- A small pad between a clamping screw and the rotating sleeve on a feed screw. Tightened, it stops the handwheel from turning, and it must not score the sleeve.
- Datum: the feed screw's axis; all distances are radial.
- Sleeve: steel, 28 mm in diameter, so its surface is at 14 mm.
- Housing: a plain 8.5 mm hole from 19.5 to 22 mm, then an M10 thread out to 50 mm. The pad is put in from outside, through this thread.
- The M10 clamping screw has a flat end, too wide for the plain hole.
- It should hold against 50 N on the 55 mm crank: 2.75 N m at the sleeve.
- Operated by hand at every set-up, in oil and grease.
- Two per machine, 240 a year.

The pad is the piece that should wear, so it is softer than the steel sleeve: free-cutting brass C360, turned and parted from bar.

Its 8.3 mm diameter passes through the core of the M10 thread and slides in the 8.5 mm hole.

It is 10 mm long. Resting on the sleeve, it reaches from 14 to 24 mm, so the clamping screw meets it 2 mm before the step at 22 mm. Those 2 mm are its wear allowance. A pad under 8 mm long would let the screw jam on the step and press on nothing.

With friction taken as 0.15, holding 2.75 N m needs 2.75 / (0.014 x 0.15) = 1.3 kN. Over the pad's 54 mm² that is 24 N/mm². The ends are left flat: the inner one touches along a line at first, then beds into the sleeve's curve after about 0.6 mm of wear.

CAD program (OpenSCAD, mm):

```openscad
// Lock pad. Its inner end is z = 0, 14 mm from the feed screw's axis; z points outward.

$fn = 96;

eps = 0.01;

LOCK_PAD_L = 10;


// A cylinder along the z axis.
module disc(d, z0, z1) {
    translate([0, 0, min(z0, z1)])
        cylinder(d = d, h = abs(z1 - z0));
}


disc(8.3, 0, LOCK_PAD_L);
```
